A servomotor's power board and both its D-sub ports sit on the side of its case, under one removable cover. Datum: the motor's axis at the case's front face; x runs back, heights are outward from the axis.

- Case side at 28.2 mm, with four posts, 5 mm across, tips at 32.7 mm, tapped M2.5, at x 16.8 and 40.7, z ±23.57 mm.
- Board: x 4.5 to 55, z ±19.8 mm, outer face at 35.5 mm; two M2.5 at x 8, z ±16.5 mm. It comes off with the cover.
- D-subs, shell size A, at x 27 and 47.5 mm; flanges 6 mm above the board; 4-40 jack screws at z ±16.66 mm.
- Driver chip, 6.1 × 14 mm and 1.2 mm high, at x 14.5 mm; its top must be cooled through a soft pad squeezed to 1.6 mm.
- Two 3 mm light pipes, pressed into the cover, at x 37.25, z ±6.6 mm.
- A network jack begins at x 60.65 mm; leave no open slot before it. Its housing begins at x 57 mm, with its outer face at 39.7 mm and an opening 16.6 mm wide, z ±8.3 mm, that runs forward to the cover.
- 200 a year.

The driver chip's heat settles the material. I mill the cover from 6061-T6, and a pedestal 6 × 14 mm reaches down inside to press the pad onto the chip. A plastic cover would need a separate heat sink. The chip's own metal pad faces the board, so how much heat leaves through its top has to be tested.

The face is 1.5 mm thick at the ports, its inner side 6 mm above the board, so the D-sub flanges lie flat on it and the jack screws clamp them. Plugging forces then go into the cover, not the solder. Two bosses at the front corners take the board's screws.

The long walls are about 8.5 mm thick, because the posts enter them. The sockets are 5.2 mm, 0.1 mm clear a side, with a countersunk mouth. They place the cover before any screw is in. The screw heads sink 7.1 mm, which leaves 3.2 mm under them.

A tab 15.2 mm wide runs back 3.45 mm from the rear edge and closes the slot to within 0.2 mm of the jack. At its sides it falls short: the opening is 16.6 mm wide, so a gap of 0.7 mm stays open at each; a tab 13.4 mm wide, with root radii of 1.6 mm, would leave 1.6 mm. The root radii are 0.5 mm, which takes a 1 mm cutter, and end 0.2 mm clear of the housing's walls. At 15.6 mm wide they would touch them. The outside is milled first, then the inside.

The model, in CadQuery:

```python
"""Connector cover. The origin is on the motor's axis, level with the cover's front edge, 2.5 mm behind the case's front face; x runs back and outward is -y."""

import math
import cadquery as cq

PITCH = 0.45  # M2.5
DRILL_POINT = 140

NEMA = 57.15
NEMA_BOLT = 23.57
CASE_W = 56.4
COVER_L = 54.5
COVER_FACE = -43
COVER_R = 3
COVER_RIM, COVER_WALL, COVER_ROOM_Z, COVER_ROOM_R = -CASE_W / 2 - 0.1, 1.5, 20.1, 2.5
POST_D, POST_TOP, POST_PLAY = 5, -32.7, 0.2  # four posts on the case locate the cover and take its screws
COVER_SCREWS = [(x, z) for x in (14.3, 38.2) for z in (-NEMA_BOLT, NEMA_BOLT)]
PORT_X, PORT_WINDOW, PORT_WINDOW_R, JACK_PITCH = (24.5, 45), (11.4, 28.4), 3.5, 33.32  # D-sub shell size A
LAMP_X, LAMP_Z, LAMP_D, LEGEND, LEGEND_DEPTH = sum(PORT_X) / 2, 6.6, 3, (7.4, 39.5), 0.2
POWER_BOARD_Y = -35.5
POWER_BOLTS = [(5.5, -16.5), (5.5, 16.5)]
POWER_BOLT_D, POWER_BOLT_DEPTH = 2.5, 5.1
BOSS_X = 9
BOSS_Z = 13
BRIDGE_X = 12
BRIDGE = (6.1, 14, 1.2)
PAD_T = 1.6
PEDESTAL = (6, 14)
POD_FACE = -39.7
POD_WALL = 1.5
RJ45_X = 10.6
RJ45 = (13.3, 16, 16.5)
RJ45_FINGER = (0.3, 2.2, 4)
TAB_L, TAB_W, TAB_R = RJ45_X - RJ45[0] / 2 - RJ45_FINGER[0] - 0.2, 15.2, 0.5  # the root radii end 0.2 clear of the jack housing's walls
DSUB_DEPTH = POWER_BOARD_Y - COVER_FACE - COVER_WALL


def beside(y):
    """The upright plane at y; its coordinates are x and z, and it faces -y."""
    return cq.Workplane("XZ", origin=(0, y, 0))


floor = COVER_FACE + COVER_WALL

cover = (
    beside(COVER_RIM)
    .center(COVER_L / 2, 0)
    .rect(COVER_L, NEMA)
    .extrude(COVER_RIM - COVER_FACE)
    .edges("|Y and >X")
    .fillet(COVER_R + 0.5)
    .faces("<Y")
    .edges("not <X")
    .fillet(COVER_R)
)

# closes the slot between cover and jack, but for 0.7 at each side
tab = (
    beside(POD_FACE + POD_WALL)
    .center(COVER_L + (TAB_L - 1) / 2, 0)
    .rect(TAB_L + 1, TAB_W)
    .extrude(POD_WALL)
)
cover = (
    cover.union(tab)
    .edges("|Y")
    .edges(cq.selectors.BoxSelector((COVER_L - 0.1, COVER_FACE, -TAB_W), (COVER_L + 0.1, COVER_RIM, TAB_W)))
    .fillet(TAB_R)
)

x0, x1, z = COVER_WALL, COVER_L - COVER_WALL, COVER_ROOM_Z
room = (
    beside(COVER_RIM)
    .center((x0 + x1) / 2, 0)
    .rect(x1 - x0, 2 * z)
    .extrude(COVER_RIM - POWER_BOARD_Y)
    .edges("|Y")
    .fillet(COVER_ROOM_R)
)
dsub_room = (
    beside(POWER_BOARD_Y)
    .polyline([(x0, -BOSS_Z), (BOSS_X, -BOSS_Z), (BOSS_X, -z), (x1, -z), (x1, z), (BOSS_X, z), (BOSS_X, BOSS_Z), (x0, BOSS_Z)])
    .close()
    .extrude(DSUB_DEPTH)
    .edges("|Y")
    .fillet(COVER_ROOM_R)
)
# takes the driver chip's heat
pedestal = (
    beside(POWER_BOARD_Y - BRIDGE[2] - PAD_T)
    .center(BRIDGE_X, 0)
    .rect(*PEDESTAL)
    .extrude(DSUB_DEPTH - BRIDGE[2] - PAD_T)
    .edges("|Y")
    .fillet(1)
)
cover = cover.cut(room).cut(dsub_room).union(pedestal)

windows = (
    beside(floor)
    .pushPoints([(x, 0) for x in PORT_X])
    .rect(*PORT_WINDOW)
    .extrude(COVER_WALL)
    .edges("|Y")
    .fillet(PORT_WINDOW_R)
)
legend = (
    beside(COVER_FACE)
    .center(LAMP_X, 0)
    .rect(*LEGEND)
    .extrude(-LEGEND_DEPTH)
    .edges("|Y")
    .fillet(1)
)
cover = cover.cut(windows).cut(legend)

# post sockets, from the rim
cover = (
    cover.copyWorkplane(cq.Workplane("ZX", origin=(0, COVER_RIM, 0)))
    .pushPoints([(z, x) for x, z in COVER_SCREWS])
    .cskHole(POST_D + POST_PLAY, 5.8, 90, depth=COVER_RIM - POST_TOP)
)

# cover screws, jack screws and lamps, from the face
cover = (
    cover.copyWorkplane(beside(COVER_FACE))
    .pushPoints(COVER_SCREWS)
    .cboreHole(2.7, 4.8, 7.1, depth=POST_TOP - COVER_FACE)
    .copyWorkplane(beside(COVER_FACE))
    .pushPoints([(x, z) for x in PORT_X for z in (-JACK_PITCH / 2, JACK_PITCH / 2)])
    .hole(3, COVER_WALL)
    .copyWorkplane(beside(COVER_FACE + LEGEND_DEPTH))
    .pushPoints([(LAMP_X, -LAMP_Z), (LAMP_X, LAMP_Z)])
    .hole(LAMP_D, COVER_WALL - LEGEND_DEPTH)
)

# threads for the power board, with their tap drill's run-out and point
tap_r = (POWER_BOLT_D - PITCH) / 2
drill_depth = POWER_BOLT_DEPTH + 2 * PITCH
point = tap_r / math.tan(math.radians(DRILL_POINT / 2))
for x, z in POWER_BOLTS:
    thread = (
        cq.Workplane("XY", origin=(x, POWER_BOARD_Y, z))
        .polyline([
            (0, 0),
            (POWER_BOLT_D / 2, 0),
            (POWER_BOLT_D / 2, -POWER_BOLT_DEPTH),
            (tap_r, -POWER_BOLT_DEPTH),
            (tap_r, -drill_depth),
            (0, -drill_depth - point),
        ])
        .close()
        .revolve(360, (0, 0, 0), (0, 1, 0))
    )
    cover = cover.cut(thread)

result = cover
```
